The operator's switch box of a seam welder hangs below the upper arm, within reach of someone guiding the work.

Datum: midway between the two M12 screws in the arm's flat side, 160 mm apart and level.

- The arm's lower edge is 40 mm below the datum. It is rounded to a radius of 21.5 mm, so the flat ends 18.5 mm below the datum.
- Box: its middle is 209 mm below and 12 mm towards the column. Four M5 screws, 150 x 100 mm apart, are put in from inside the box.
- Cable: enters the box from behind, 50 mm above its middle, through an M20 x 1.5 gland with a 9 mm thread.
- Load: the box weighs about 1 kg; people lean on it with 200 N.
- It must feel solid when buttons are pressed.
- Wet workshop; painted.
- Thirty a year.

One flat plate can do all of this, so nothing is bent or welded. It is S235, cut by laser, 204 mm wide and 301 mm high.

The thickness follows from the threads. The gland has 9 mm of thread and screws straight into the plate, as do the box's M5 screws, so 9.53 mm plate saves all the nuts behind the box. But the gland seals only the cable to the plate: water that runs down the plate would still get behind the box and in by the holes in its back. So before the box is screwed on, a bead of silicone sealant goes round its cable hole and each of its four screw holes. Each screw gets a dab too, as its threaded hole is open at the back of the plate. The silicone is a neutral-curing one: the common kind gives off acetic acid, which would corrode the switches' contacts in the closed box.

That thickness also makes it stiff. From the end of the arm's flat to the box's middle is 190.5 mm. A push of 200 N bends the plate there by 200 x 190.5³ / (3 x 206,000 x 14,700) = 0.15 mm, which no one will feel.

The two holes for the M12 screws are 13.5 mm, so the plate can be levelled before they are tightened. A 52 x 10 mm slot lies between arm and box.

The model, in OpenSCAD:

```openscad
// Box hanger. The origin is 209 mm below the datum, level with the box's middle,
// on the face that lies against the arm; x points to the column, y up and z away from the arm.

$fn = 96;
eps = 0.01;

T10 = 9.53;
CLEAR_12 = 13.5;
HANGER_U = 1461;
HANGER_W = 204;
HANGER_Z = [1141, 1442];
HANGER_SCREW_Z = 1425;
HANGER_PITCH = 160;
HANGER_SLOT_Z = 1327;
HANGER_RADIUS = 4;
HANGER_SLOT = [52, 10];
BOX_U = 1449;
BOX_Z = 1216;
BOX_SCREWS = [for (i = [1, -1], j = [1, -1]) [i * 150 / 2, j * 100 / 2]];
BOX_SCREW_D = 5;
BOX_GLAND_D = 20;
BOX_ENTRY = [0, 50];

module drill(d, depth) {
    translate([0, 0, -eps])
        cylinder(d = d, h = depth + 2 * eps);
}

module oblong(u, v, radius) {
    translate([u[0], v[0]])
        offset(r = radius)
            offset(delta = -radius)
                square([u[1] - u[0], v[1] - v[0]]);
}

module slot(length, width, depth) {
    hull()
        for (side = [1, -1])
            translate([side * (length - width) / 2, 0, 0])
                drill(width, depth);
}

difference() {
    linear_extrude(T10)
        oblong([-HANGER_W / 2, HANGER_W / 2], [for (z = HANGER_Z) z - BOX_Z], HANGER_RADIUS);

    for (side = [1, -1])
        translate([side * HANGER_PITCH / 2, HANGER_SCREW_Z - BOX_Z, 0])
            drill(CLEAR_12, T10);

    translate([0, HANGER_SLOT_Z - BOX_Z, 0])
        slot(HANGER_SLOT[0], HANGER_SLOT[1], T10);

    // The box is bedded on silicone round each of these five holes
    translate([HANGER_U - BOX_U, 0, 0]) {
        for (p = BOX_SCREWS)
            translate(p)
                drill(BOX_SCREW_D, T10);
        translate(BOX_ENTRY)
            drill(BOX_GLAND_D, T10);
    }
}
```
